This is the visible front of an indoor robot, a hostess figure with clasped hands; 150 a year. Heights are from the floor, x and y from the figure's middle. It meets the rear half at y = 0, from a hem at 22 mm to a collar at 1,236 mm round a spigot of 104.6 mm diameter. A screen case of 204 x 128 mm, whose back narrows to 184 x 108 mm, sits at 1,121 mm, 97 mm forward, leaning back 25°, with two M3 screws 50 mm to each side and 30 mm below its centre, and a lead whose plug needs a 20 mm hole 8 mm above it. A 96 mm microphone sits at 805 mm, 123 mm forward, leaning 14°, with M3 screws 18 mm above and below centre, and a 7.4 mm plug at x = -8, 57 mm below it. Two M14 sensors stand square to the surface at x = ±140, 267 mm up. An anchor inside uses two 3 mm dowels at x = ±25, 160 mm up. The chassis reaches 230 mm sideways. Guests may push with 55 N at 1,150 mm.

A large, thin, curved shell at 150 a year suits vacuum forming: 6 mm ABS sheet over a raised tool, to a nominal 4 mm wall. The tool pulls one way, so nothing may undercut. The flanks have 3° of draft, the arms merge with the trunk over filled hollows of 8 mm radius, and the forearms run back into the skirt at 10°. The hands are a full form on the trunk with rounded edges; heart, belt and sleeves are low relief of 5 to 8 mm.

Screen and microphone get flat seats at their own angles. The microphone closes on the shell without a gap. The screen case needs more than a flat on the trunk, which curves away from the seat's plane at the sides: the case's lower corners would stand about 11 mm off the shell. So a pad builds the shell out to that plane over 188 x 112 mm, 2 mm past the case's back all round. Its edge stands about 2 mm off the trunk at the top and 12 mm at the lower corners, and its sides run back at 8 to 10° of draft, so that the tool still pulls. Their screws come from inside through 3.4 mm holes and stay hidden. The dowel holes are blind, 1.8 mm deep, which leaves 2.2 mm of wall and a clean outside. At the hem the half width of 237 mm less the wall leaves 3 mm to the chassis.

The model, in CadQuery:

```python
"""Body front."""

import math
import cadquery as cq

WALL = 4
SEAM = 0.09  # half the cement line between front and back
DRAFT = 3  # of the flanks on their raised tools
FLANK = 10  # the forearms run back into the skirt at this draft, and the screen's pad into the chest
HOLLOW_R = 8  # between arms and trunk
TOOL_PAST = 18  # forming tools stand this far past the parting, and 12 past hem and collar
HEM, COLLAR_TOP, NECK_R = 22, 1236, 57
TRUNK = [
    (0, 226, 226, 256, 2.25, 3), (HEM, 237, 236, 262, 2.25, 3), (70, 250, 246, 267, 2.2, 3), (160, 254, 249, 263, 2.2, 3),
    (210, 252, 247, 256, 2.2, 3), (267, 248, 243, 246, 2.2, 3), (450, 226, 217, 210, 2.15, 2.8), (600, 195, 181, 172, 2.15, 2.7), (730, 162, 146, 135, 2.15, 2.5),
    (820, 138, 124, 110, 2.2, 2.3), (885, 126, 108, 98, 2.4, 2.4), (930, 130, 114, 98, 2.4, 2.5), (1000, 141, 128, 102, 2.4, 2.6),
    (1050, 148, 127, 104, 2.5, 2.6), (1090, 152, 118, 103, 2.7, 2.7), (1150, 157, 92, 92, 2.9, 2.8), (1180, 160, 72, 74, 2.8, 2.8),
    (1196, 150, 61, 63, 2.4, 2.4), (1203, 116, 59, 60, 2.1, 2.1), (1211, 72, 58, 58, 2.1, 2.1), (1220, NECK_R, NECK_R, NECK_R, 2.1, 2.1),
    (1270, NECK_R, NECK_R, NECK_R, 2.1, 2.1)]
ARM = [
    (612, 0, 10, 160, 0), (634, 12, 38, 190, 0), (660, 34, 50, 193, 0), (700, 66, 55, 177, 10), (745, 100, 56, 154, 22),
    (800, 136, 56, 112, 30), (852, 168, 55, 70, 42), (910, 173, 53, 56, 50), (1020, 175, 52, 56, 56), (1110, 180, 55, 58, 58),
    (1158, 175, 52, 53, 53), (1181, 163, 44, 38, 38), (1193, 136, 32, 14, 14)]
STATIONS = [(0, 12), (110, 24), (220, 13), (560, 13), (600, 7), (1060, 8), (1130, 9), (1180, 5), (1197, 1.6), (1209, 1.8), (1222, 3), (1270, 8)]  # z, step to the next section
SCREEN_SEAT = (1121, 97, 25)  # the face of the screen's pad
SCREEN_BED = (1121, 95, 25, 110, 68)  # the trunk's own flat, 2 behind that face, so that the two never coincide
PAD_W, PAD_H, PAD_R, PAD_DEEP = 188, 112, 7, 30  # 2 past the case's back all round; its foot lies inside the trunk
MIC_SEAT = (805, 123, 14, 44, 48)
HEART = [(6, 1027), (24, 1054), (64, 1070), (100, 1054), (111, 1014), (90, 968), (46, 931), (8, 912)]
BELT = [(60, 889), (96, 891), (116, 896), (115, 876), (106, 856), (80, 855)]
SLEEVE = [(149, 1260), (153, 1075), (154, 1044), (182, 1044), (330, 1044), (330, 1260)]
HAND = [(-126, 680), (-120, 697), (-62, 742), (-46, 746), (-16, 718), (24, 687), (52, 662), (55, 632), (34, 604), (-4, 594), (-50, 605), (-90, 638)]
PALM = [(-112, 668), (-104, 704), (-56, 744), (10, 736), (36, 704), (52, 662), *HAND[7:]]  # the bulk under both
THUMB = [(-58, 734), (-50, 748), (-14, 741), (14, 733), (34, 708), (38, 680), (27, 670), (-22, 709)]
CUFF = [(-128, 682), (-120, 700), (-68, 742), (-54, 738), (-52, 722), (-108, 672)]
HEART_RISE, EDGE_RISE, PALM_RISE, CUFF_RISE = (8, 19), (5, 13), (48, 46), (3, 12)


def bisect(values, x):
    """How many of the sorted values are no greater than x."""
    low, high = 0, len(values)
    while low < high:
        mid = (low + high) // 2
        if x < values[mid]:
            high = mid
        else:
            low = mid + 1
    return low


def between(rows, z):
    """The sizes at height z, on smooth curves through the rows that never overshoot them."""
    k = min(max(bisect([r[0] for r in rows], z) - 1, 0), len(rows) - 2)
    rate = lambda i, c: (rows[i + 1][c] - rows[i][c]) / (rows[i + 1][0] - rows[i][0])

    def slope(i, c):
        p, q = rate(max(i - 1, 0), c), rate(min(i, len(rows) - 2), c)
        return 2 * p * q / (p + q) if p * q > 0 else 0

    h = rows[k + 1][0] - rows[k][0]
    t = min((z - rows[k][0]) / h, 1)
    return [(1 + 2 * t) * (1 - t) ** 2 * rows[k][c] + t * (1 - t) ** 2 * h * slope(k, c) + t * t * (3 - 2 * t) * rows[k + 1][c] + t * t * (t - 1) * h * slope(k + 1, c) for c in range(1, len(rows[0]))]


def tan(degrees):
    return math.tan(math.radians(degrees))


def eased(points):
    """Blends the corners of a run of points."""
    return [points[0], *((a + b * 2 + c) / 4 for a, b, c in zip(points, points[1:], points[2:])), points[-1]]


def finer(points):
    return eased([q for a, b in zip(points, points[1:]) for q in (a, (a + b) / 2)] + [points[-1]])


def both_ways(rows, how):
    return list(zip(*(how(column) for column in zip(*(how(row) for row in rows)))))


def trunk_at(z):
    """The trunk's half width at z, and its depth as a function of x."""
    half, deep, _, full, _ = between(TRUNK, z)
    return half, lambda x: deep * max(1 - (abs(x) / half) ** full, 0) ** (1 / full)


def figure_at(z):
    """The figure's half width at z, and its depth as a function of x: trunk and arms, less the flat seats."""
    half, trunk = trunk_at(z)
    edge, arm = half, lambda x: 0
    if ARM[0][0] < z < ARM[-1][0]:
        mid, wide, crest, _ = between(ARM, z)
        edge = max(half, mid + wide + max(crest - wide, 0) * tan(FLANK))
        arm = lambda x: crest - min(crest, wide) * (1 - math.sqrt(max(1 - ((x - mid) / wide) ** 2, 0))) - max(abs(x - mid) - wide, 0) / tan(FLANK)
    seats = lambda x: [deep - (z - at) * tan(lean) + 0.7 * math.hypot(max(x - w, 0), max(abs(z - at) - h, 0)) for at, deep, lean, w, h in (SCREEN_BED, MIC_SEAT)]
    return edge, lambda x: max(min(trunk(x), *seats(abs(x))), arm(abs(x)), 0)


def filled(line):
    """The line (x, depth) with its hollows filled as by a rolling ball."""
    xs = [x for x, _ in line]
    reach = [[(k, math.sqrt(max(HOLLOW_R ** 2 - (xs[k] - x) ** 2, 0))) for k in range(bisect(xs, x - HOLLOW_R), bisect(xs, x + HOLLOW_R))] for x in xs]
    centres = [max(line[k][1] + h for k, h in near) for near in reach]
    return [(x, min(centres[k] - h for k, h in near) if x < xs[-1] - 3 * HOLLOW_R else deep) for (x, deep), near in zip(line, reach)]


def section_at(z, count=30):
    """Points round the front of the figure at z."""
    edge, depth = figure_at(z)
    line = filled([(x, depth(x)) for x in (edge * math.sin(math.pi * k / 600) for k in range(300))]) + [(edge, 0)]
    run, points = [0], []
    for a, b in zip(line, line[1:]):
        run.append(run[-1] + math.dist(a, b))
    for k in range(count):
        s = run[-1] * k / count
        i = bisect(run, s) - 1
        x, deep = (a + (b - a) * (s - run[i]) / (run[i + 1] - run[i]) for a, b in zip(line[i], line[i + 1]))
        points.append(cq.Vector(x * (1 - tan(DRAFT) * deep / edge), -deep, z))
    points.append(cq.Vector(edge, 0, z))
    return [cq.Vector(-p.x, p.y, z) for p in points[:0:-1]] + points


def sections():
    """The figure's sections from hem to neck, blended, and carried on past the parting for the forming tool."""
    heights = [STATIONS[0][0]]
    while heights[-1] < COLLAR_TOP + 16:
        heights.append(heights[-1] + between(STATIONS, heights[-1])[0])
    rows = zip(*(eased(eased(column)) for column in zip(*(eased(section_at(z)) for z in heights))))
    past = lambda p, q: [p + cq.Vector(math.copysign(k * tan(2 * DRAFT), p.x), k, 0) for k in ((p - q).Length, 15, 26)]
    return [[*past(r[0], r[1])[::-1], *r, *past(r[-1], r[-2])] for r in rows]


def lifted(rows, height):
    """The rows moved outward, square to their surface, by height(point)."""
    near = lambda run, k: (run[max(k - 1, 0)], run[min(k + 1, len(run) - 1)])
    out = []
    for i, row in enumerate(rows):
        below, above = near(rows, i)
        out.append([p + (near(row, j)[1] - near(row, j)[0]).cross(above[j] - below[j]).normalized() * height(p) for j, p in enumerate(row)])
    return out


def bspline(poles):
    """The even cubic B-spline with these poles, from the first to the last."""
    by_end = lambda a, b, c: (a * 3 + b * 7 + c * 2) / 12
    inner = [(a + b * 4 + c) / 6 for a, b, c in zip(poles[2:-4], poles[3:-3], poles[4:-2])]
    points = [poles[0], by_end(*poles[1:4]), *inner, by_end(*poles[-2:-5:-1]), poles[-1]]
    tangents = [(poles[1] - poles[0]) * 3, (poles[-1] - poles[-2]) * 3]
    return cq.Edge.makeSpline(points, tangents, parameters=[float(k) for k in range(len(points))], scale=False)


def skin(rows, grow=0.0, floor=-32):
    """The loft through the rows, grown or shrunk all over, and closed by a floor at that depth from the parting."""
    first, *rows, last = lifted(rows, lambda p: grow)
    level = lambda end, row, how: [cq.Vector(p.x, p.y + max(floor, 0), sum(how(q.z for q in r) for r in (end, row)) / 2) for p in end]
    run_in = lambda end, row: [[a + (b - a) * (k / 9) for a, b in zip(end, row)] for k in range(9)]  # keeps the loft's ends straight
    wires = []
    for points in [*run_in(level(first, rows[0], min), rows[0]), *rows, *run_in(level(last, rows[-1], max), rows[-1])[::-1]]:
        corners = [points[-1], *(cq.Vector(p.x, -floor, p.z) for p in (points[-1], points[0])), points[0]]
        wires.append(cq.Wire.assembleEdges([bspline(points), *(cq.Edge.makeLine(a, b) for a, b in zip(corners, corners[1:]))]))
    return cq.Solid.makeLoft(wires)


def rise(outline, high, edge, sunk=6, inset=0):
    """The height of a relief at a point: it climbs from the outline and rounds over within the edge's width."""
    ring = [complex(*p) for p in outline]
    for _ in range(2):
        ring = [q for a, b in zip(ring, ring[1:] + ring[:1]) for q in (a * 0.75 + b * 0.25, a * 0.25 + b * 0.75)]
    sides = list(zip(ring, ring[1:] + ring[:1]))
    phase = lambda c: math.atan2(c.imag, c.real)

    def height(p):
        q = complex(p.x, p.z)
        within = abs(sum(phase((b - q) / (a - q + 1e-9)) for a, b in sides)) > math.pi
        far = min(abs(q - a - (b - a) * min(max(((q - a) / (b - a)).real, 0), 1)) for a, b in sides)
        return max(high * (1 - max(1 - ((far if within else -far) - inset) / edge, 0) ** 2), -sunk)

    return height


def patch(outline):
    """The figure's rows under an outline, twice as fine."""
    xs, zs = zip(*outline)
    rows = [r for r in SECTIONS if min(zs) - 24 < r[0].z < min(max(zs) + 24, 1204)]
    span = [j for r in rows for j, p in enumerate(r) if min(xs) - 12 < p.x < max(xs) + 12]
    return both_ways([r[min(span):max(span) + 1] for r in rows], finer)


def raised(outline, high, edge):
    return lifted(patch(outline), rise(outline, high, edge))


def swollen(rows, outline, high, edge):
    """The rows drawn forward to a full form that lies on the trunk, blended at its foot."""
    height = rise(outline, high, edge, sunk=20, inset=10)
    blend = lambda short: max(short, min(max(short + 12, 0), 24) ** 2 / 48)
    return both_ways([[p - cq.Vector(0, blend(trunk_at(p.z)[1](p.x) + height(p) + p.y), 0) for p in row] for row in rows], lambda points: eased(eased(points)))


def sleeves():
    left = raised(SLEEVE, *EDGE_RISE)
    return left, [[cq.Vector(-p.x, p.y, p.z) for p in r[::-1]] for r in left]


def ornaments():
    """Heart, belt, the hand with the cuff at its wrist, and the thumb."""
    both = lambda half: [(-x, z) for x, z in half[::-1]] + half
    hands = swollen(patch(HAND), PALM, *PALM_RISE)
    hand, cuff = rise(HAND, *EDGE_RISE, sunk=7), rise(CUFF, *CUFF_RISE, sunk=0)
    return raised(both(HEART), *HEART_RISE), raised(both(BELT), *EDGE_RISE), lifted(hands, lambda p: hand(p) + cuff(p)), lifted(hands, rise(THUMB, *EDGE_RISE, sunk=8))


SECTIONS = sections()
SLEEVES, ORNAMENTS = sleeves(), ornaments()
TRUNK_SKIN = {grow: skin(SECTIONS, grow) for grow in (0, -WALL)}


def slab(low, high, start=SEAM):
    """The room in front of the parting, between two heights."""
    return cq.Workplane(origin=(0, -(start + 200), (low + high) / 2)).box(800, 400, high - low)


def seat(z, deep, lean, *_):
    """The plane of a flat seat: z points out of the figure, y up along it."""
    return cq.Plane((0, -deep, z), (1, 0, 0), (0, -1, tan(lean)))


def screen_pad(grow):
    """The chest built out to the screen's seat, grown or shrunk all over; its sides run back along the tool's pull, with draft."""
    z, deep, lean = SCREEN_SEAT
    grow /= math.cos(math.radians(lean))  # as measured along the pull
    wires = []
    for back in (PAD_DEEP, -grow):
        more = 2 * (grow + back * tan(FLANK))
        wire = cq.Workplane(seat(z, deep - back, lean)).rect(PAD_W + more, PAD_H + more).val()
        wires.append(wire.fillet2D(PAD_R + grow, wire.Vertices()))
    return cq.Solid.makeLoft(wires, True)


def figure(grow=0, start=SEAM, over=0):
    """The front half of the figure as a solid: trunk and arms, with sleeves, heart, belt and hands in relief, and the screen's pad."""
    half = cq.Workplane(obj=TRUNK_SKIN[grow])
    for rows in SLEEVES:
        half = half.union(cq.Workplane(obj=skin(rows, grow)).intersect(slab(0, COLLAR_TOP, -TOOL_PAST - 4)))
    half = half.intersect(slab(HEM - over, COLLAR_TOP + over, start))
    for k, rows in enumerate(ORNAMENTS):
        half = half.union(skin(rows, grow, floor=8 + 2 * k))
    return half.union(screen_pad(grow))


def body_room():
    """The inside of a body half, carried on past hem, collar and parting: the shape of its forming tool."""
    return figure(-WALL, -TOOL_PAST, 12)


def on_skin(grow, x, z):
    """Where a line forward from inside the figure meets its skin."""
    line = cq.Edge.makeLine(cq.Vector(x, 0, z), cq.Vector(x, -400, z))
    return min((v.Center() for v in line.intersect(TRUNK_SKIN[grow]).Vertices()), key=lambda p: p.y)


CLEAR = {3: 3.4, 4: 4.5, 5: 5.5, 10: 10.5}  # clearance holes, ISO 273
ON_CHEST = seat(*SCREEN_SEAT)
ON_BELLY = seat(*MIC_SEAT)
SCREEN_SCREWS, SCREEN_LEAD, SCREEN_LEAD_D = [(-50, -30), (50, -30)], (0, 8), 20  # the lead's plug passes this hole
MIC_SCREWS, MIC_LEAD, MIC_LEAD_D = [(0, 18), (0, -18)], (-8, -57), 8
RANGER_X, RANGER_Z, RANGER_HOLE = 140, 267, 14.5
DOWEL_HOLE = 3.1
DOWEL_IN_WALL = 1.8
ANCHOR_Z = 155
ANCHOR_T = 10
ANCHOR_PINS = (-25, 25)


def skin_plane(x, z):
    """The plane that touches the skirt at x and z."""
    at = on_skin(0, x, z)
    face = max(TRUNK_SKIN[0].Faces(), key=lambda f: f.Area())
    return cq.Plane(at, normal=face.normalAt(at))


def with_pin_holes(shell):
    """The shell with blind holes in the skirt's inside, which place the anchors."""
    for x in ANCHOR_PINS:  # each is drilled in a small block of the wall, since so small a cut can get lost in so large a face
        plane = cq.Plane(on_skin(-WALL, x, ANCHOR_Z + ANCHOR_T / 2), (1, 0, 0), (0, 1, 0))
        block = cq.Workplane(plane).box(4 * DOWEL_HOLE, 4 * DOWEL_HOLE, 1.5 * WALL)  # ends inside the wall
        hole = cq.Workplane(plane).cylinder(2 * DOWEL_IN_WALL, DOWEL_HOLE / 2)
        drilled = shell.intersect(block).cut(hole)
        shell = shell.cut(block).union(drilled, glue=True)
    return shell


def front_holes():
    """Plane, spots and diameter of the holes in the front."""
    return [
        (ON_CHEST, SCREEN_SCREWS, CLEAR[3]), (ON_CHEST, [SCREEN_LEAD], SCREEN_LEAD_D),
        (ON_BELLY, MIC_SCREWS, CLEAR[3]), (ON_BELLY, [MIC_LEAD], MIC_LEAD_D),
        *((skin_plane(x, RANGER_Z), [(0, 0)], RANGER_HOLE) for x in (RANGER_X, -RANGER_X))]


outside, room = figure(), body_room()
holes = [
    hole for plane, spots, d in front_holes()
    for hole in cq.Workplane(plane).pushPoints(spots).cylinder(6 * WALL, d / 2).solids().vals()]
front = outside.cut(room).cut(cq.Compound.makeCompound(holes))

result = with_pin_holes(front)
```
